- One of a stack of upright plates that form a crane's counterweight, behind its column. Each should bring at least 19 kg in 20 mm of stack.
- Datum: slewing axis and floor. Positions are given as behind / above, in mm.
- Three M12 tie rods clamp the stack, at 434 / 815, 434 / 440 and 239 / 440.
- The column's rear edge slopes from 62 / 374 to 174 / 792, runs on back to 208 / 822 and then rises straight up past the stack. Keep 7 mm clear.
- A hydraulic valve at the column's foot swings a little with its cylinder. It reaches back to 153, up to 485 high.
- A 25 mm round push handle crosses above the stack at 445 / 898. It needs room for gloved fingers.
- Limits: 480 behind, not below 400, not above 880.
- Outdoors.
- 200 a year.

This part is weight, so I fill the room there is. It is plain 20 mm S235 plate, laser-cut, since strength hardly matters and the outline costs only cutting time. It is painted, because bare S235 rusts outdoors. The outline encloses about 0.136 m², which makes 21 kg.

The front edge follows the column's slope at just under 8 mm. Near the bottom it steps back to 160 mm behind the axis, so the valve has 7 mm. Above 500 mm it comes forward again, because the valve ends at 485.

The rear edge is straight, at 469 mm. The top lies at 866 mm but drops to about 834 under the handle. That leaves about 50 mm below the bar for a gloved hand.

Three 13.5 mm holes take the tie rods with room for small errors through the stack. The corners are rounded between 8 and 20 mm.

The part in FreeCAD (millimetres):

```python
"""Middle plate, drawn flat: x is forward of the slewing axis, so places behind it are negative; y is the height above the floor, and z the thickness."""

import math
import FreeCAD as App
import Part
from FreeCAD import Vector

CLEAR = {3: 3.4, 4: 4.5, 5: 5.5, 6: 6.6, 8: 9, 10: 11, 12: 13.5, 16: 17.5}  # ISO 273, medium
PLATE_T = 20
BALLAST_BACK = -469
BALLAST_Z = 418
BALLAST_NOSE = [(-160, BALLAST_Z, 14), (-160, 500, 12), (-108, 516, 10), (-180, 786, 8), (-222, 808, 20)]
TIE_RODS = [(-434, 815), (-434, 440), (-239, 440)]
MIDDLE_TOP = 866


def outline(*corners):
    """A face through corners (u, v), or (u, v, radius) where one is rounded."""
    points, runs = [Vector(c[0], c[1], 0) for c in corners], []
    for k, corner in enumerate(corners):
        p, radius = points[k], corner[2] if len(corner) > 2 else 0
        if not radius:
            runs.append((p,))
            continue
        a = (points[k - 1] - p).normalize()
        b = (points[(k + 1) % len(points)] - p).normalize()
        half = a.getAngle(b) / 2
        leg = radius / math.tan(half)
        middle = p + (a + b).normalize() * (radius / math.sin(half) - radius)
        runs.append((p + a * leg, middle, p + b * leg))
    edges = []
    for one, two in zip(runs, runs[1:] + runs[:1]):
        if len(one) > 1:
            edges.append(Part.Arc(*one).toShape())
        if (one[-1] - two[0]).Length > 1e-6:
            edges.append(Part.LineSegment(one[-1], two[0]).toShape())
    return Part.Face(Part.Wire(edges))


def holes(diameter, thickness, *centres):
    return [Part.makeCylinder(diameter / 2, thickness + 2, Vector(x, y, -1)) for x, y in centres]


def ballast_plate(thickness, *top):
    plate = outline((BALLAST_BACK, BALLAST_Z, 10), *top).extrude(Vector(0, 0, thickness))
    return plate.cut(holes(CLEAR[12], thickness, *TIE_RODS))


def make_middle_plate(thickness=PLATE_T):
    return ballast_plate(thickness, *BALLAST_NOSE, (-234, MIDDLE_TOP, 12), (-395, MIDDLE_TOP, 12), (-415, 838, 12), (BALLAST_BACK, 834, 8))


result = make_middle_plate()
Part.show(result)
```
